Two white lamps shine through one window in the nose of a toy quadcopter, above the camera. Datum: middle of the nose face's upper edge; u across, v up the face, depth behind it, mm.
- Opening in the 1.2 thick nose wall, half outline (u, v): (8.9, 0.4), (8.35, −4.9), (6.1, −5.95), (3.65, −2.4), then straight across to the other half. It is open at the top, where the edge arches down by 0.7 at u ±11.8.
- The window goes in from above and lies flush.
- Lamps at (±5.8, −2.6): domes 1.8 across and 1.5 long, on bases 3.3 x 2.4. The window must hold them in line.
- Two ribs of the shell stand behind the upper edge at u ±2 to ±3.
- The light should look even, with the lamps hidden.
- The nose hits walls.

Light has to pass while the lamps stay hidden, and the nose takes knocks, so I use frosted polycarbonate, which is translucent and tough. One moulding covers both lamps: two wings joined by a bridge above the camera. That makes one piece to glue instead of two.

The plate is 1.2 mm thick like the wall round it, with 0.1 mm of play at its sides. Behind each wing stands a sleeve, 4 mm across and 1.5 long, with a 1.95 mm bore that centres the lamp's dome. The sleeves overhang the wings' inner lower edges by about 0.4 mm. They lap behind the nose wall there, which helps the glue to hold the window against a pull forward.

The melt enters through a tab 3 mm wide behind the bridge. It stands between the shell's ribs, so the gate's mark stays out of sight and touches nothing.

The model, in build123d:

```python
"""Light window."""

import math
from build123d import *

NOSE_WALL = 1.2
DRAFT = 1
SHUT_DRAFT = 3.5  # of edges along which the mould's halves shut on each other
PLAY = 0.1
BODY_HALF = 11.8
NOSE_ARCH = 0.7
LIGHT = [(8.8, 0.5), (8.25, -4.8), (6.1, -5.85), (3.7, -2.3)]
LEDS = [(5.8, -2.6), (-5.8, -2.6)]
LED_D = 1.8
SLEEVE_D, SLEEVE_L = 4, 1.5
GATE_TAB_W, GATE_TAB_T = 3, 1  # behind the window's bridge, where the gate's vestige stands free
FAR = 60  # cutters reach this far


def tan(degrees):
    return math.tan(math.radians(degrees))


def both_sides(half):
    """An anticlockwise outline from its right half."""
    rising = sorted((half, half[::-1]), key=lambda points: points[0][1])[0]
    return [*rising, *[(-x, y) for x, y in reversed(rising)]]


def post(d, z0, z1, draft=DRAFT):
    """A drafted boss or pin from its root at z0 to its free end at z1, where it is d across."""
    root = d / 2 + abs(z1 - z0) * tan(draft)
    with BuildPart() as boss:
        with BuildSketch(Plane.XZ):
            Polygon((0, z0), (root, z0), (d / 2, z1), (0, z1), align=None)
        revolve(axis=Axis.Z)
    return boss.part


def bore(d, mouth, end, draft=0, lead=0.2):
    """A cored hole from z = mouth to z = end, d across at half its depth, with a lead-in."""
    inward, slope = math.copysign(lead, end - mouth), abs(end - mouth) / 2 * tan(draft)
    with BuildPart() as hole:
        with BuildSketch(Plane.XZ):
            Polygon((0, mouth), (d / 2 + slope + lead, mouth), (d / 2 + slope, mouth + inward), (d / 2 - slope, end), (0, end), align=None)
        revolve(axis=Axis.Z)
    return hole.part


def nose_arch(grow=0):
    """The nose's face under its arched upper edge."""
    x = BODY_HALF + 1
    fall = NOSE_ARCH * (x / BODY_HALF) ** 2
    with BuildSketch() as face:
        with BuildLine():
            ThreePointArc((-x, grow - fall), (0, grow), (x, grow - fall))
            Polyline((x, grow - fall), (x, -FAR / 3), (-x, -FAR / 3), (-x, grow - fall))
        make_face()
    return face.sketch


def light_outline(grow):
    with BuildSketch() as outline:
        Polygon(*both_sides([(u + way * grow, v - grow) for (u, v), way in zip(LIGHT, (1, 1, 0, -0.5))]), align=None)
        add(nose_arch(), mode=Mode.INTERSECT)
    return outline.sketch


def gate_tab(v0, v1, height=SLEEVE_L):
    """A bar along v that stands on the window's back."""
    with BuildPart() as tab:
        with BuildSketch(Plane.XZ.offset(-v0)):
            with Locations((0, -NOSE_WALL)):
                Trapezoid(GATE_TAB_W, height, 90 - SHUT_DRAFT, rotation=180, align=(Align.CENTER, Align.MIN))
        extrude(amount=v1 - v0, dir=(0, 1, 0))
    return tab.part


back, bridge = -NOSE_WALL, LIGHT[-1][1]
with BuildPart() as window:
    extrude(light_outline(0), amount=back, dir=(0, 0, 1))
    add(gate_tab(bridge, bridge + GATE_TAB_T))
    with Locations(*LEDS):
        add(post(SLEEVE_D, back, back - SLEEVE_L))
        add(bore(LED_D + 1.5 * PLAY, back - SLEEVE_L, back), mode=Mode.SUBTRACT)

result = window.part
```
